One of the two rails that carry the tray of a shaker conveyor; this is the one on the rear side. Lengths are from the middle of the port-end plate, widths from the unit's centreline, heights from the top of the fixed body.

The rail joins two moving end plates, 8 mm thick, with middles at 0 and 194. Their tops are at height 1.5, each with M4 threads, 9 deep, at 20 and 35 from the centreline. The tray needs M6 threads at 47, 114 and 174, all 29 from the centreline. Toolmakers change trays, and some lie flat on the rail, so nothing may stand above it.

The rail moves over the body and must not touch it, nor a valve cap that reaches 14 from the centreline. It carries half of 100 N, and about 0.9 kN along its length at each stop. 600 a year.

Trays are changed often, so the M6 threads should be in steel. Bright flat bar, 25 x 8 mm, is sawn to 216 and milled, then blackened.

- It lies from 15 to 40 mm off the centreline, 1 mm clear of the valve cap.
- A cross groove, 8.1 wide and 1 deep, drops over each end plate. That puts the underside 0.5 mm above the body. If the screws slip under the 0.9 kN, the groove's wall catches the plate within 0.1 mm, and the screws are not sheared.
- Two M4 screws at each plate sit in counterbores 4.4 deep, so their 4 mm heads stay below the top.
- The three tray threads run through the full 8 mm, 1.5 mm off the rail's middle.
- Bending with 50 N half way between the plates: 50 x 194 / 4 = 2.4 N·m, about 12 MPa at a tray hole.

The model, in CadQuery:

```python
"""Rear rail, top up.

x is from its port end, 10 mm before the middle of the port-end plate; y is from its own middle, 27.5 mm off the
unit's centreline, and grows outward; z is from its underside, 0.5 mm above the body.
"""

import cadquery as cq

M6_D = 6
EDGE = 0.5  # broken edges of the top
BODY_L = 145
BODY_W = 80
END = BODY_L / 2
PLATE_T = 8
PLATE_SPAN = 186
PORT_GAP = 25
PORT_PLATE_X = -END - PORT_GAP  # inner faces
FAR_PLATE_X = PORT_PLATE_X + PLATE_SPAN
RAIL_L = 216
RAIL_W = 25
RAIL_T = 8
RAIL_OVERHANG = 6
RAIL_X = PORT_PLATE_X - PLATE_T - RAIL_OVERHANG
RAIL_Y = (BODY_W - RAIL_W) / 2
RAIL_NOTCH_W, RAIL_NOTCH_DEPTH = PLATE_T + 0.1, 1  # takes the end plate
PLATE_STATIONS = [PORT_PLATE_X - PLATE_T / 2 - RAIL_X, FAR_PLATE_X + PLATE_T / 2 - RAIL_X]  # along the rail
RAIL_SCREW_PITCH = 15
M4_CLEAR, M4_CBORE_D, M4_CBORE_DEPTH = 4.5, 7.5, 4.4
TRAY_ROWS, TRAY_FIRST, TRAY_PITCHES = 58, 57, (67, 60)
TRAY_STATIONS = [TRAY_FIRST + sum(TRAY_PITCHES[:k]) for k in range(3)]

rail = (
    cq.Workplane("XY")
    .box(RAIL_L, RAIL_W, RAIL_T, centered=(False, True, False))
    .faces(">Z")
    .edges()
    .chamfer(EDGE)
    .pushPoints([(x, 0) for x in PLATE_STATIONS])
    .rect(RAIL_NOTCH_W, RAIL_W)
    .cutBlind(RAIL_NOTCH_DEPTH)
    .copyWorkplane(cq.Workplane("XY", origin=(0, 0, RAIL_T)))
    .pushPoints([(x, y) for x in PLATE_STATIONS for y in (-RAIL_SCREW_PITCH / 2, RAIL_SCREW_PITCH / 2)])
    .cboreHole(M4_CLEAR, M4_CBORE_D, M4_CBORE_DEPTH)
    .pushPoints([(x, TRAY_ROWS / 2 - RAIL_Y) for x in TRAY_STATIONS])
    .hole(M6_D)
)

result = rail
```
